Each end wheel of a pipe crawler needs a shaft that takes drive from a gear train in the hull and carries the wheel outside it. Distances run outward from the hull's centre plane. A 15 x 32 x 9 bearing sits at 26.5 to 35.5 mm and a 20 x 42 x 12 at 59 to 71. Between 35.5 and 45, in a case 47 mm across, a 20-tooth module 1.5 idler with an 8 mm face drives it from 36 mm away. A 20 mm lip seal sits at 73 to 80, and the wheel's hub, with a 14 mm hexagon bore, at 81 to 100, clamped by an M8 bolt and washer from outside. The wheel's load acts at 150 mm: 370 N in a drop, with up to 20 N m of torque. Grease lies inside the seal and gritty sewage outside. Yearly need: 600.

A separate gear would need a key or spline in very little width, so shaft and gear are one piece. Stainless 420 resists the sewage and still hardens for the teeth and the seal's land. It is turned, milled, hobbed, hardened and ground.

The 36 mm centre distance fixes 28 teeth, 45 mm over the tips. At 20 N m they carry 20 / 0.021 = 950 N on an 8 mm face. Journals of 15.01 and 20.01 mm grip the inner rings, against shoulders at 35.5 and 59. The seal's land is 19.96, so the outer bearing slides over it without scoring it. Undercuts beside the shoulders let the grinding wheel run out. Their 0.5 mm root radius rises 0.2 mm up the shoulder above the journal and clears both rings. A 1 mm radius would rise 0.7 mm, while the smaller bearing's corner may be rounded by only 0.3 mm, so its ring could stop 0.13 mm short of the shoulder.

The hexagon is 13.9 across flats. At its root the drop load gives 370 × 0.069 = 25.5 N m, or 91 MPa. It stops at 99 mm, 1 mm inside the hub, so the washer clamps the hub and not the shaft. The M8 thread is 13.5 deep.

The part in CadQuery (millimetres):

```python
"""Axle."""

import math
import cadquery as cq

SIDES = (-1, 1)  # left, right
PITCH = {2: 0.4, 2.5: 0.45, 3: 0.5, 4: 0.7, 5: 0.8, 6: 1, 8: 1.25}
TAP_DRILL = {2: 1.6, 2.5: 2.05, 3: 2.5, 4: 3.3, 5: 4.2, 6: 5, 8: 6.8}
PLAY = 0.1  # off the hexagon's width across flats
HUB_Y = 81
HUB_L = 19
AXLE_HEX = 14
HULL_HALF = 45
MODULE = 1.5
AXLE_TEETH = 28
GEAR_W = 8
BACKLASH = 0.08
GEAR_Y = 35.5
GEAR_ROOM = HULL_HALF - GEAR_Y
AXLE_BEARING, WHEEL_BEARING, AXLE_SEAL = (15, 32, 9), (20, 42, 12), (20, 30, 7)  # 6002, 6004, DIN 3760
WHEEL_BEARING_Y, AXLE_END = 59, HUB_Y + HUB_L - 1


def outline(points):
    """A polygon; a third number rounds that corner."""
    corners = [p[:2] for p in points]
    sketch = cq.Sketch().polygon([*corners, corners[0]])
    for u, v, radius in (p for p in points if len(p) == 3):
        sketch = sketch.vertices(cq.selectors.NearestToPointSelector((u, v, 0))).fillet(radius).reset()
    return sketch


def polar(radius, angle):
    return radius * math.cos(angle), radius * math.sin(angle)


def half_tooth(module, teeth, backlash, radius):
    """Half the angle that a 20 degree involute tooth spans at that radius."""
    pressure = math.radians(20)
    roll = math.acos(min(1, module * teeth / 2 * math.cos(pressure) / radius))
    return (math.pi / 2 - backlash / module) / teeth + math.tan(pressure) - pressure - math.tan(roll) + roll


def gear(workplane, module, teeth, backlash):
    """Draws a spur gear with a tooth on +x."""
    root, tip = module * (teeth / 2 - 1.25), module * (teeth / 2 + 1)
    foot = max(root, module * teeth / 2 * math.cos(math.radians(20)))
    middle = (foot + tip) / 2
    at_foot, at_middle, at_tip = (half_tooth(module, teeth, backlash, r) for r in (foot, middle, tip))
    step = 2 * math.pi / teeth
    wire = workplane.moveTo(*polar(root, -at_foot))
    for k in range(teeth):
        a = k * step
        if foot > root:
            wire = wire.lineTo(*polar(foot, a - at_foot))
        wire = (
            wire.threePointArc(polar(middle, a - at_middle), polar(tip, a - at_tip))
            .threePointArc(polar(tip, a), polar(tip, a + at_tip))
            .threePointArc(polar(middle, a + at_middle), polar(foot, a + at_foot))
        )
        if foot > root:
            wire = wire.lineTo(*polar(root, a + at_foot))
        wire = wire.threePointArc(polar(root, a + step / 2), polar(root, a + step - at_foot))
    return wire.close()


JOURNAL_D, WHEEL_JOURNAL_D, LAND_D = AXLE_BEARING[0] + 0.01, WHEEL_BEARING[0] + 0.01, AXLE_SEAL[0] - 0.04  # k5; the bearing passes over the seal's land
TEETH_FROM, LAND_FROM = GEAR_Y + (GEAR_ROOM - GEAR_W) / 2, WHEEL_BEARING_Y + WHEEL_BEARING[2] + 0.5
AXLE_SPAN = (GEAR_Y - AXLE_BEARING[2] - 0.5, AXLE_END)
AXLE_THREAD_DEPTH = 13.5


def undercut(d, shoulder, way):
    """Rounds a journal's root for the quench, and lets the grinding wheel run out."""
    floor = d / 2 - 0.3
    return [(floor, shoulder, 0.5), (floor, shoulder + 1.4 * way), (d / 2, shoulder + 2.5 * way)]  # 0.5 stays within the corner of a 6002's ring


def axle_profile(start, end):
    journal, land, stub, tip = JOURNAL_D / 2, LAND_D / 2, 7.9, MODULE * (AXLE_TEETH / 2 + 1)
    return [(0, start), (journal - 0.5, start), (journal, start + 0.5), *undercut(JOURNAL_D, GEAR_Y, -1)[::-1],
            (9.5, GEAR_Y), (10.5, TEETH_FROM, 1), (tip, TEETH_FROM), (tip, TEETH_FROM + GEAR_W),
            (12.5, TEETH_FROM + GEAR_W, 1), (12.5, WHEEL_BEARING_Y), *undercut(WHEEL_JOURNAL_D, WHEEL_BEARING_Y, 1), (WHEEL_JOURNAL_D / 2, LAND_FROM), (land, LAND_FROM),
            (land, HUB_Y - 1), (land - 0.3, HUB_Y), (stub, HUB_Y), (stub, end - 1), (stub - 1, end), (0, end)]


def tooth_gaps(module, teeth, backlash, start, end):
    blank = cq.Workplane("XY", origin=(0, 0, start)).circle(module * (teeth + 4) / 2)
    return gear(blank, module, teeth, backlash).extrude(end - start)


def around_hexagon(flats, start, end):
    corners = (flats - PLAY) / math.cos(math.radians(30))
    return cq.Workplane("XY", origin=(0, 0, start)).circle(flats).polygon(6, corners).extrude(end - start)


def tapped_hole(d, depth, mouth):
    core, end = TAP_DRILL[d], depth + 2 * PITCH[d]
    point = end + core / 2 * math.tan(math.radians(20))
    return (
        cq.Workplane("XZ", origin=(0, 0, mouth))
        .polyline([(0, 0), (d / 2, 0), (d / 2, -depth), (core / 2, -depth), (core / 2, -end), (0, -point)])
        .close()
        .revolve(360, (0, 0), (0, 1))
    )


def geared_axle(start, end):
    """Cut in one with its gear"""
    return (
        cq.Workplane("XZ")
        .placeSketch(outline(axle_profile(start, end)))
        .revolve(360, (0, 0), (0, 1))
        .cut(tooth_gaps(MODULE, AXLE_TEETH, BACKLASH, TEETH_FROM, TEETH_FROM + GEAR_W))
        .cut(around_hexagon(AXLE_HEX, HUB_Y, end))
        .cut(tapped_hole(8, AXLE_THREAD_DEPTH, end))
    )


result = geared_axle(*AXLE_SPAN)
```
